- Holds the satellite antenna of a small drone upright on its curved foam deck, and spreads the antenna's knocks into the foam.
- Datum: centre line, distance behind the nose, height above the belly.
- Deck under the part: height 67.5 mm on the centre line, about 65.5 at 37.5 to the side and 60 at 57. It is free from 117 to 163 behind the nose.
- Antenna: 24 g, 46 high, base 32 across, axis 37.5 right and 138.5 behind the nose. It is screwed on by hand. A recess in its base, 12 across and 2.2 deep, clears the socket's nut.
- Its SMA socket comes from below: 1/4-36 thread (6.35) 11.4 long, hexagonal flange 8 across flats, nut 1.6 thick on top. The antenna's plug must butt on a plane 1.9 inside the socket's mouth; that plane is 7.6 above the antenna's base.
- A 15 mm well in the foam lies under the socket.
- Full sun, rain, 40 °C.
- 1,500 a year.

Foam can't hold a threaded socket, so a stiff plate takes it and is glued down over a wide area: 114 x 43 mm, 1.1 thick, following the deck's curve. Injection moulding gives that curve, the seat and the socket's key in one piece. ASA stands sun.

The deck slopes away where the antenna stands, so a round seat, 33.5 across, rises to a level top at height 69. It is hollow below, to keep the wall even.

The seat's floor thickness follows from the plug. Of the socket's 11.4 mm, 1.9 and 7.6 are spoken for, which leaves 1.9 under the antenna's base. A floor of 1.6 lets the plug butt with 0.3 to spare.

Screwing the antenna on would turn the socket. A collar under the floor, 1.8 deep, has a hexagon of 8.3 across flats that holds the flange. At 12 mm across it clears the sides of the foam's well.

CAD program (CadQuery, mm):

```python
"""Deck plate. Carries the antenna's socket, which the foam could not hold."""

import math
import cadquery as cq


def sin(angle):
    return math.sin(math.radians(angle))


def cos(angle):
    return math.cos(math.radians(angle))


def tan(angle):
    return math.tan(math.radians(angle))


CREST = 28  # height of the body's widest line
DRAFT = 1
POD = [(0, 3, 26, 30, 2), (1, 9, 24, 32.5, 2), (4, 17.5, 21, 37, 2), (10, 28.5, 17.5, 42.5, 2.1), (20, 43, 13.5, 47.5, 2.2), (38, 59, 7, 54, 2.3),
       (56, 66.5, 3, 58.5, 2.4), (76, 72, 0.5, 62.5, 2.5), (100, 76.5, -1, 66, 2.7), (122, 77.5, -2, 67.5, 2.8), (156, 75, -2.5, 67.5, 2.8),
       (190, 74.5, -2.5, 67, 2.8), (230, 79, -2.5, 66, 2.7), (262, 83, -1.5, 64, 2.6), (290, 81, 2.5, 61.5, 2.6), (320, 73.5, 10, 57, 2.6), (360, 58, 21, 50, 2.6)]
LID_CEILING = 54
PLATE_W, PLATE_L, PLATE_STATION, PLATE_R, PLATE_T = 114, 43, 139.5, 4, 1.1
GNSS_X = 37.5
GNSS_STATION = 138.5
SEAT_D = 33.5
SEAT_Z = 69
SEAT_T, SEAT_R, COLLAR_D, COLLAR_H = 1.6, PLATE_T / 2, 12, 1.8
SMA_D = 6.35
SMA_AF = 8


def eased(rows, steps, places):
    """Rows at the given places along steps, on curves that pass through the given rows and never overshoot them."""
    rates = [[(v - u) / h for u, v in zip(a, b)] for a, b, h in zip(rows, rows[1:], steps)]
    inner = [[3 * (g + h) / ((2 * h + g) / p + (h + 2 * g) / q) if p * q > 0 else 0 for p, q in zip(a, b)] for a, b, g, h in zip(rates, rates[1:], steps, steps[1:])]
    slopes, out = [rates[0], *inner, rates[-1]], []
    for s in places:
        k = 0
        while k < len(steps) - 1 and s > steps[k]:
            s, k = s - steps[k], k + 1
        t, h = s / steps[k], steps[k]
        out.append([(1 + 2 * t) * (1 - t) ** 2 * a + t * (1 - t) ** 2 * h * p + t * t * (3 - 2 * t) * b + t * t * (t - 1) * h * q
                    for a, b, p, q in zip(rows[k], rows[k + 1], slopes[k], slopes[k + 1])])
    return out


def steps_of(rows):
    return [math.hypot(b[0] - a[0], b[1] - a[1]) for a, b in zip(rows, rows[1:])]


def arch(y, half, base, high, power, lean=0.0):
    """Half a superellipse across x; its feet lean in by that share of the height."""
    points = []
    for k in range(11):
        c, s = cos(18 * k), sin(18 * k)
        r = (abs(c) ** power + abs(s) ** power) ** (-1 / power)
        points.append(cq.Vector((half - lean * abs(high) * r * s) * r * c, y, base + high * r * s))
    ways = [cq.Vector(-lean * abs(high), 0, way * high) * (math.pi / 10) for way in (1, -1)]
    return cq.Edge.makeSpline(points, tangents=ways, parameters=list(range(11)), scale=False)


def pod(grow=0.0):
    """The body's outer skin, grown for the covers that lie on it."""
    steps = steps_of(POD)
    rows = eased(POD, steps, [sum(steps) * (k / 27) ** 1.35 for k in range(28)])
    return cq.Solid.makeLoft([
        cq.Wire.assembleEdges([arch(grow - s, w + grow, CREST, top + grow - CREST, n), arch(grow - s, w + grow, CREST, belly - grow - CREST, min(3, 2 + s / 60))])
        for s, w, belly, top, n in rows])


def antenna_seat(wall=0.0, floor=0.0):
    """The round seat of the GNSS antenna, or the room under it."""
    low = LID_CEILING + 2
    height = SEAT_Z - floor - low
    return cq.Workplane(obj=cq.Solid.makeCone(SEAT_D / 2 - wall + height * tan(DRAFT), SEAT_D / 2 - wall, height, cq.Vector(GNSS_X, -GNSS_STATION, low)))


def seat_room():
    return antenna_seat(PLATE_T, SEAT_T).faces(">Z").edges().fillet(SEAT_R)


def socket_collar():
    """Keys the socket's hexagon, so that it doesn't turn with the antenna."""
    hexagon = cq.Workplane("XY").polygon(6, (SMA_AF + 0.3) / cos(30)).extrude(-COLLAR_H)
    return (
        cq.Workplane("XZ")
        .moveTo(0, 0)
        .lineTo(0, -COLLAR_H)
        .lineTo(COLLAR_D / 2, -COLLAR_H)
        .lineTo(COLLAR_D / 2, -SEAT_R)
        .tangentArcPoint((COLLAR_D / 2 + SEAT_R, 0), relative=False)
        .close()
        .revolve(360, (0, 0, 0), (0, 1, 0))
        .cut(hexagon)
        .translate((GNSS_X, -GNSS_STATION, SEAT_Z - SEAT_T))
    )


def plate_outline():
    return (
        cq.Workplane("XY", origin=(0, -PLATE_STATION, LID_CEILING))
        .rect(PLATE_W, PLATE_L)
        .extrude(20)
        .edges("|Z")
        .fillet(PLATE_R)
    )


def plate_block():
    """The deck plate's outside, with all that lies under it filled."""
    block = cq.Workplane(obj=pod(PLATE_T)).intersect(plate_outline()).union(antenna_seat())
    skin = max((face for face in block.faces().vals() if face.innerWires()), key=lambda face: face.Area())
    return block.newObject(skin.innerWires()[0].Edges()).fillet(SEAT_R)


socket_hole = cq.Workplane("XY", origin=(GNSS_X, -GNSS_STATION, SEAT_Z)).circle(SMA_D / 2 + 0.1).extrude(-3)

result = (
    plate_block()
    .cut(seat_room())
    .cut(cq.Workplane(obj=pod()))
    .union(socket_collar())
    .cut(socket_hole)
)
```
